A fibre-optic plug needs an anchor on which the cord's aramid yarn is clamped, so that a 67 N pull reaches the plug's plastic body and not the glass. Measured from the anchor's front end, polyamide is moulded round the first 5.3 mm, as a spigot only 3.6 mm across from 1.7 mm on; a sleeve crimped to 2.7 mm inside clamps the yarn from 5.5 to 10 mm, where the cord's jacket begins. A 1.5 mm guide tube must slide 1 mm through the middle, in line with a 1.75 mm passage in the body, and a million anchors are used each year.

The post has to survive crimping round a hollow middle and must not creep, which points to metal. Brass C360 cuts freely, so each post is drilled, turned, knurled, grooved and parted off in one chucking, then tumbled.

The 1.75 mm bore leaves the guide tube 0.25 mm of play. In the plastic, a knurled collar 3 mm across and 1.1 mm long is followed by a 2.4 mm waist. The collar's shoulder has 2.5 mm² to bear on, so 67 N presses the polyamide at about 26 MPa, and the knurl resists twisting. The waist also leaves the spigot a 0.6 mm wall.

Outside the plastic the post is 2.7 mm across, with three grooves 0.5 mm wide and 0.15 mm deep for the yarn to be pressed into. The section there is 2.1 mm², so the pull causes about 32 MPa. A 0.15 mm chamfer breaks the rear edge.

CAD program (CadQuery, mm):

```python
"""Crimp post. x runs back from the plug's nose, so the post's front end lies at x = 17."""

import cadquery as cq

LEAD = 0.15
PASSAGE_D = 1.75
SPIGOT_END = 22.3
POST_D = 2.7
COLLAR_D = 3
POST_X = 17
POST_END = 27
WAIST_X, GROOVE_X, GROOVES, GROOVE_PITCH, GROOVE_W, GROOVE_D = 18.1, 23.3, 3, 1.1, 0.5, 2.4


def rod(d, start, end):
    """A round boss or bore on the plug's axis."""
    return cq.Workplane("YZ", origin=(start, 0, 0)).circle(d / 2).extrude(end - start)


grooves = [GROOVE_X + n * GROOVE_PITCH for n in range(GROOVES)]
post = rod(POST_D, POST_X, POST_END).faces(">X").edges().chamfer(LEAD)
post = post.union(rod(COLLAR_D, POST_X, WAIST_X))
# The knurled collar holds it in the rear body against pull and twist, and ring grooves grip the aramid yarn
for start, end in [(WAIST_X, SPIGOT_END), *[(x, x + GROOVE_W) for x in grooves]]:
    post = post.cut(rod(POST_D, start, end).cut(rod(GROOVE_D, start, end)))
post = post.cut(rod(PASSAGE_D, POST_X, POST_END))

result = post
```
